- One sheet of the stator core in a small outer-rotor motor; 14 are bonded into a stack, so 28,000 a year.
- All sizes are about the motor's centre line.
- Sleeve inside: 22.96 mm.
- Magnets outside: 28 poles, faces at radius 20.25, turning at up to 4,850 rpm. The stack must be shorter than their 5.5 mm.
- Winding: 24 coils, one on each tooth, 37 turns of 0.28 mm wire, wound in place from outside.
- Slots get 0.15 mm of insulation on every wall after stacking.
- Flux: about 14 µWb through each tooth.
- Run-out of rotor and stator can reach a few hundredths of a millimetre.

Fourteen pole pairs at 4,850 rpm cycle the flux at about 1,130 Hz, so eddy currents call for thin silicon steel. M270-35A is 0.35 mm thick, and 14 sheets make 4.9 mm.

The rim is 40 mm across, which leaves an air gap of 0.25 mm, well above the run-out. The bore is 23 mm, with 0.02 mm a side for adhesive.

Tooth width is the trade between iron and copper. At 1.6 mm a tooth carries 14/(4.9 × 1.6) = 1.8 T, close to saturation, and about 12.8 mm² of slot remain inside the insulation. Two coil sides of 37 wires fill 36% of that, which can be wound in place. The slot mouth is 1.3 mm, or 1.0 mm once coated, so the wire passes easily. Behind the slots 1.8 mm of iron is ample.

At 28,000 sheets a year a progressive die pays. It pierces the slots first, then the bore as it blanks the rim. Slot corners have 0.2 mm radii.

The model, in FreeCAD:

```python
"""Stator lamination."""

import math
import FreeCAD as App
import Part
from FreeCAD import Vector

SLOTS = 24
SHEET = 0.35
STATOR_R, STATOR_BORE_R, SLOT_ROOT_R, SHOE_R, TOOTH_W, SLOT_MOUTH, SLOT_CORNER = 20, 11.5, 13.3, 19.1, 1.6, 1.3, 0.2

Z = Vector(0, 0, 1)


def slot_corners():
    """One slot of the stator, between the teeth at 0 and 15 degrees; its mouth runs out past the rim."""
    half = 180 / SLOTS
    turned = lambda x, y, angle: App.Rotation(Z, angle).multVec(Vector(x, y, 0))
    neck = (SHOE_R - SLOT_MOUTH / 2 * math.sin(math.radians(half))) / math.cos(math.radians(half))
    side = [
        turned(SLOT_ROOT_R, TOOTH_W / 2, -half),
        turned(SHOE_R, TOOTH_W / 2, -half),
        Vector(neck, -SLOT_MOUTH / 2, 0),
        Vector(STATOR_R + 0.6, -SLOT_MOUTH / 2, 0),
    ]
    return [turned(p.x, p.y, half) for p in side + [Vector(p.x, -p.y, 0) for p in reversed(side)]]


def stator_slot():
    corners = slot_corners()
    slot = Part.Face(Part.makePolygon(corners + corners[:1])).extrude(Vector(0, 0, SHEET))
    upright = [e for e in slot.Edges if e.BoundBox.ZLength > SHEET / 2]
    return slot.makeFillet(SLOT_CORNER, upright)


def slotted_ring(inner_r, outer_r, slot):
    ring = Part.makeCylinder(outer_r, SHEET).cut(Part.makeCylinder(inner_r, SHEET))
    # the seam of the rim goes into a slot mouth, so that every tooth tip is one face
    ring = ring.rotated(Vector(0, 0, 0), Z, 180 / SLOTS)
    return ring.cut([slot.rotated(Vector(0, 0, 0), Z, i * 360 / SLOTS) for i in range(SLOTS)])


lamination = slotted_ring(STATOR_BORE_R, STATOR_R, stator_slot())

result = lamination
Part.show(result)
```
